Side panel for the housing of a vibrating screw feeder, removable for service. Datum: x from the feeder's back, z from its lower edge, y inward from the panel's outer face.

M4 screws enter from outside at (x, z):
- bed: (78, 30), (383, 30)
- rear panel: (54, 120), (54, 381)
- lower panel, face at x 452: (432, 90), (432, 252)
- nose panel, face at x 603, from z 232 up: (580, 255), (580, 360)
- a stay to the inner frame: (202, 379)

The lids and filling deck lie on top at z 465 and screw down into this panel with M4 at x 25, 80, 229 and 479, y 12. A snap-in pull needs a 92 x 26 mm cut-out. A tray for spilled screws stands below the outlet, from x 490 outward and up to z 45, and must be reached by hand. 20 a year.

The panel carries only itself, the edges of the lids and filling deck, and its half of the rear, lower and nose panels. All are light sheet, so 2 mm DC01 is enough, laser cut, folded and painted.

The outline follows the tray. The lower edge is full length only to x 455, rises to z 160, then slopes up to z 228 at x 605. That leaves the space under the outlet open for a hand.

The top is folded inward as a 25 mm lip at z 465. It stiffens the long edge and gives the lids a seat. Its four 5.4 mm holes take self-clinching M4 nuts, because 2 mm of sheet is too thin for a thread and nobody can hold a loose nut inside. Their edges lie 12 - 2.7 - 2 = 7.3 mm from the wall's inner face. With a 2 mm inside radius the sheet needs about 2.5 x 2 + 2 = 7 mm there to keep a hole round, so they are laser cut in the flat with the rest, and need no drilling jig.

Nine 4.5 mm holes take the side screws. The one at the stay ties the open field of the sheet to the frame, where it could otherwise drum. The pull's cut-out is centred at x 313, z 287.

The model, in OpenSCAD:

```openscad
// Feeder near side.

$fn = 96;
eps = 0.01;

CLEAR = 4.5;  // M4
CLINCH_HOLE = 5.4;  // M4
SHEET = 2;  // boxes, doors and panels
FEEDER_W = 540;
FEEDER_H = 465;
FEEDER_SIDE = [[0, 0], [455, 0], [455, 160], [605, 228]];
SIDE_LIP = 25;
FEEDER_L = FEEDER_SIDE[3][0];
PULL_AT = [313, 287];
PULL = [92, 26];
BED_SCREWS = [[78, 30], [383, 30]];
STAY_AT = [202, 379];
REAR_SCREWS = [[54, 120], [54, 381]];
LOWER_SCREWS = [[432, 90], [432, 252]];
NOSE_SCREWS = [[580, 255], [580, 360]];
LIDS_X = [229, 479];
LID_SCREW_Y = 258;
FILL_SCREWS_X = [25, 80];

SIDE_SCREWS = concat(BED_SCREWS, REAR_SCREWS, LOWER_SCREWS, NOSE_SCREWS, [STAY_AT]);

seam = FEEDER_H - 5 * SHEET;
bend = SHEET;  // inner radius of the fold

// Points of the fold, at radius r, from angle a to angle b
function fold(r, a, b) =
    let (c = bend + SHEET, n = $fn / 4)
    [for (i = [0 : n])
        let (t = a + (b - a) * i / n)
        [c + r * cos(t), FEEDER_H - c + r * sin(t)]];

// Upright sheet, with its pull and screw holes
module side() {
    translate([0, SHEET, 0])
        rotate([90, 0, 0])
            linear_extrude(SHEET)
                difference() {
                    polygon(concat(FEEDER_SIDE, [[FEEDER_L, seam], [0, seam]]));
                    translate(PULL_AT)
                        square(PULL, center = true);
                    for (p = SIDE_SCREWS)
                        translate(p)
                            circle(d = CLEAR);
                }
}

// Sheet that is folded over the top edge
module lip() {
    rotate([90, 0, 90])
        linear_extrude(FEEDER_L)
            polygon(concat(
                [[SIDE_LIP, FEEDER_H]],
                fold(bend + SHEET, 90, 180),
                [[0, seam - SHEET], [SHEET, seam - SHEET]],
                fold(bend, 180, 90),
                [[SIDE_LIP, FEEDER_H - SHEET]]
            ));
}

difference() {
    union() {
        side();
        lip();
    }
    // Holes for self-clinching nuts
    for (x = concat(LIDS_X, FILL_SCREWS_X))
        translate([x, FEEDER_W / 2 - LID_SCREW_Y, FEEDER_H - SHEET - eps])
            cylinder(d = CLINCH_HOLE, h = SHEET + 2 * eps);
}
```
